A person driving an indoor reach truck rests a forearm on this raised pad, which also holds the emergency stop button. It sits on a flat plastic dash; measured from the pad's middle, the button stands 45 mm to the left and 45 mm forward, needs a 22.5 mm panel hole and a flat seat for its 29.5 mm collar, and reaches 45 mm below that seat, through a 45 mm hole in the dash. A joystick's base begins 107 mm to the left, a leaning arm presses with up to 200 N in any direction, and 100 pads are needed a year.

The pad needs a smooth top, a seat for the button and a firm foot on the dash. At 100 a year a moulding tool doesn't pay, so I vacuum form it from 3 mm ABS over a simple block.

The sides lean 28°, which lets the sheet draw more evenly and come off the block. The foot is 180 x 250 mm, which leaves 17 mm to the joystick. At 33 mm high the flat top is still about 130 x 200, and the button's collar lies fully on it. The button's body ends 12 mm below the dash's surface, inside the hole there.

Corners of 43 mm at the foot and a 12 mm crown leave no edge under the arm. The open rim is drawn about 3.4 mm wide and 786 long, but the sheet thins as it draws: if the top keeps its 3 mm, the sides come down to about 1.5 and the rim to 1.7. That gives some 1,300 mm² for adhesive, so 200 N sideways is about 0.15 MPa of shear, and at 33 mm high it adds about 0.08 MPa of pull along one edge. An adhesive for ABS holds several MPa.

The model, in CadQuery:

```python
"""Armrest."""

import math
import cadquery as cq

COVER_T = 3
HUMP_LEAN = 28
ARMREST_H = 33
ARMREST_SIZE = (180, 250, ARMREST_H)
STOP_AT = (-45, 45)


def hump(wide, deep, high, corner, crown, wall):
    """A formed hump as a solid, wall smaller all round; it runs on below its rim."""
    grow = 10 * math.tan(math.radians(HUMP_LEAN)) - wall / math.cos(math.radians(HUMP_LEAN))
    outline = cq.Sketch().rect(wide + 2 * grow, deep + 2 * grow).vertices().fillet(corner + grow)
    return (
        cq.Workplane("XY", origin=(0, 0, -10))
        .placeSketch(outline)
        .extrude(high + 10 - wall, taper=HUMP_LEAN)
        .faces(">Z")
        .edges()
        .fillet(crown - wall)
    )


def armrest_form(wall=0):
    return hump(*ARMREST_SIZE, 43, 12, wall)


below_rim = cq.Workplane("XY").rect(300, 400).extrude(-20)
stop_hole = (
    cq.Workplane("XY", origin=(*STOP_AT, ARMREST_H))
    .circle(22.5 / 2)  # IEC 60947-5-1, 22 mm
    .extrude(-COVER_T)
)

result = armrest_form().cut(armrest_form(COVER_T)).cut(below_rim).cut(stop_hole)
```
